Please design the piece that locates a wafer cassette by its cross bar on a flat aluminium plate. The datum is the middle of the plate's rear edge.

The bar is 6.35 mm wide and runs across the plate 100 mm ahead of the datum. Its underside must rest 5 mm above the plate, with about 0.25 mm of play fore and aft. It arrives 1 mm too far back. Load 32 N.

Two sensing plungers rise through your part at 100 mm, 26 mm either side of the middle. Their tips are 3.3 mm thick, and their 6.5 mm collars stop against your underside. An M6 screw in the plate, on the middle line at 27 mm, must stay within reach. M5 screw tips may stand 6 mm above the plate at 22 mm (18 mm either side) and at 52 mm (middle). The plate is notched from 178 mm on, and cradle legs pass 53 mm either side. We need 300 a year.

The bar needs a hard, accurate slot that isn't worn by repeated landings, so I mill the strip from 6061 and hard anodise it. It is 9 mm thick, with the slot's floor at 5 mm. The slot is 6.6 mm wide at the bottom and flares at 30 degrees over its upper 3 mm to a 10 mm mouth, which catches a bar that comes down 1 mm off and draws it forward.

Plunger holes of 3.5 mm open in the slot's floor. An 18 mm opening gives access to the M6 screw. Two 7 mm holes in the back clear the rear M5 tips, and the third tip stands in one of two hollows. These hollows are 7 mm deep and save about 0.1 kg. The metal under the slot stays solid.

The strip is 64 mm wide and runs to the notch, so its two dowels stand 164 mm apart and hold the slot square. One sits in a round hole, the other in a short slot, so small pitch errors don't jam it. Four countersunk M3 screws hold it down.

CAD program (OpenSCAD, mm):

```openscad
// Seat strip. Lies in XY, with the seating face up.

$fn = 96;
eps = 0.01;

clear = 3.4;  // M3
sunk_head = 6.72;  // ISO 10642: across
lead_in = 0.4;
edge_break = 0.3;
pocket_r = 5.5;
dowel_slip = 3.02;
dowel_core = 2.8;
dowel_deep = 4.5;
dowel_drill_deep = 5;
dowel_slot_w = 3.05;  // the second dowel only clocks, in a slot that points at the first
dowel_slot_l = 4;
notch_z = 178;
host_screws = [[-18, 22], [18, 22], [0, 52]];  // M5, whose tips may stand above the plate
seat_h = 5;
strip_w = 64;
strip_t = 9;
strip_r = 2;
strip_bevel = 1;
hbar_z = 100;
hbar_w = 6.6;
hbar_lead_deep = 3;
hbar_lead_angle = 30;
hbar_mouth = hbar_w + 2 * hbar_lead_deep * tan(hbar_lead_angle);
opening_z = 27;
opening_d = 18;
head_sunk = 0.4;
strip_screw_z = [7, notch_z - 7];
strip_screws = [for (y = [-21, 21], z = strip_screw_z) [y, z]];
strip_dowels = [for (z = strip_screw_z) [0, z]];
hollow_z = [66, 137];  // in the strip's back
hollow_w = 54;
hollow_l = 52;
hollow_deep = 7;
host_relief_d = 7;
plunger_y = 26;
tip_bore = 3.5;

host_reliefs = [for (p = host_screws) if (p[1] < hollow_z[0] - hollow_l / 2) p];  // the third screw's tip stands in a hollow

// A rounded rectangle about the origin.
module oblong(long, wide, radius) {
    offset(r = radius)
        square([long - 2 * radius, wide - 2 * radius], center = true);
}

// A hole down from the origin, with a 90 degree countersink of radius sink_r.
module countersunk_hole(r, sink_r, deep) {
    rotate_extrude()
        polygon([
            [0, -deep], [r, -deep], [r, r - sink_r],
            [sink_r + eps, eps], [0, eps]
        ]);
}

// The slot along y, up from the origin, with its edge broken.
module dowel_slot() {
    ends = [-1, 1] * (dowel_slot_l - dowel_slot_w) / 2;
    hull()
        for (y = ends)
            translate([0, y, -eps])
                cylinder(h = dowel_deep + eps, d = dowel_slot_w);
    hull()
        for (y = ends)
            translate([0, y, -eps])
                cylinder(h = edge_break + 2 * eps,
                         r1 = dowel_slot_w / 2 + edge_break + eps,
                         r2 = dowel_slot_w / 2 - eps);
}

module blank() {
    translate([0, notch_z / 2, 0])
        hull() {
            linear_extrude(strip_t - strip_bevel)
                oblong(strip_w, notch_z, strip_r);
            linear_extrude(strip_t)
                oblong(strip_w - 2 * strip_bevel, notch_z - 2 * strip_bevel, strip_r - strip_bevel);
        }
}

module hbar_slot() {
    half = [
        [hbar_w / 2, seat_h],
        [hbar_w / 2, strip_t - hbar_lead_deep],
        [hbar_mouth / 2, strip_t],
        [hbar_mouth / 2, strip_t + eps]
    ];
    translate([0, hbar_z, 0])
        rotate([90, 0, 90])
            linear_extrude(2 * strip_w, center = true)
                polygon(concat(half, [for (i = [3:-1:0]) [-half[i][0], half[i][1]]]));
}

difference() {
    blank();
    hbar_slot();

    for (z = hollow_z)
        translate([0, z, -eps])
            linear_extrude(hollow_deep + eps)
                oblong(hollow_w, hollow_l, pocket_r);

    for (p = host_reliefs)
        translate([p[0], p[1], -eps])
            cylinder(h = hollow_deep + eps, d = host_relief_d);

    translate(strip_dowels[0]) {
        mirror([0, 0, 1])
            countersunk_hole(dowel_slip / 2, dowel_slip / 2 + edge_break, dowel_deep);
        translate([0, 0, -eps])
            cylinder(h = dowel_drill_deep + eps, d = dowel_core);
    }
    translate(strip_dowels[1])
        dowel_slot();

    for (s = [-1, 1])
        translate([s * plunger_y, hbar_z, 0])
            mirror([0, 0, 1])
                countersunk_hole(tip_bore / 2, tip_bore / 2 + lead_in, strip_t + eps);

    translate([0, opening_z, strip_t])
        countersunk_hole(opening_d / 2, opening_d / 2 + lead_in, strip_t + eps);

    for (p = strip_screws)
        translate([p[0], p[1], strip_t])
            countersunk_hole(clear / 2, sunk_head / 2 + head_sunk, strip_t + eps);
}
```
